In a 630 A breaker, this piece joins a fixed copper bar to the fixed contact tip. On a heavy fault it must help to throw the moving bridge open, and then lead the arc outward into a stack of steel plates.

All distances are from the rotor axis, upward and to the rear:

- The bar begins 24 mm up, is 25.5 mm wide and has its front face 14 mm back. It runs upward to the terminal.
- The tip is 10 mm high and 12 mm wide. It is centred 37 mm up, and its seat is 5 mm back. The bridge runs from it down toward the axis.
- An insulating wall stands between bar and horn from 31.8 mm upward, 11.75 to 13.75 mm back.
- The pocket is 26 mm wide and reaches from 23.8 to 52.2 mm up.
- Current is 630 A continuous, with faults of 50 kA.
- The same piece must serve both ends of the pole, the lower end being turned by 180°.
- Quantity: 80,000 a year.

The current has to run upward in this piece before it enters the tip, because it then flows opposite to the current in the bridge, and opposite currents repel. So the horn touches the bar only at a foot at its lower end, 7.5 mm long. Above the foot it stands 2.5 mm clear of the bar, with room for the insulating wall.

The thickness changes from 9 mm at the foot to 6.5 mm, which is too much for blanking. I forge it from copper ETP, with 3° of draft. With the draft the section is about 160 mm², or 630 / 160 = 3.9 A/mm².

The horn is 25 mm wide, nearly the full width of the bar, and the foot gives some 177 mm² for brazing. Beyond the tip it goes on for nearly 10 mm, so the arc has copper to run along toward the plates. Turned by 180°, the same forging fits the lower end.

The part in OpenSCAD (millimetres):

```openscad
// Contact horn. It loops the current back under the fixed tip, which throws the bridge open on a fault and drives the arc along it into the chute.
// X runs upward from the rotor axis. Z runs to the front, and its zero lies 11.5 mm behind the axis.

$fn = 96;

TIP = [10, 12, 2.5];
BAR_V = 14;
BAR_START = 24;
HORN_V = 2 * TIP[2];
HORN_T = 6.5;
HORN_HEEL = 31.5;
HORN_END = 52;

// Extrudes a rounded rectangle from z0 to z1, narrowing as it goes.
module drafted_rectangle(x0, x1, y0, y1, radius, z0, z1, draft) {
    height = abs(z1 - z0);
    translate([0, 0, z0])
        mirror([0, 0, z1 < z0 ? 1 : 0])
            hull()
                for (x = [x0 + radius, x1 - radius], y = [y0 + radius, y1 - radius])
                    translate([x, y, 0])
                        cylinder(h = height, r1 = radius, r2 = radius - height * tan(draft));
}

union() {
    drafted_rectangle(BAR_START, HORN_END, -12.5, 12.5, 1.5, 0, HORN_T, draft = 3);
    drafted_rectangle(BAR_START, HORN_HEEL, -12.5, 12.5, 1.5, 0, HORN_V + HORN_T - BAR_V, draft = 3);
}
```
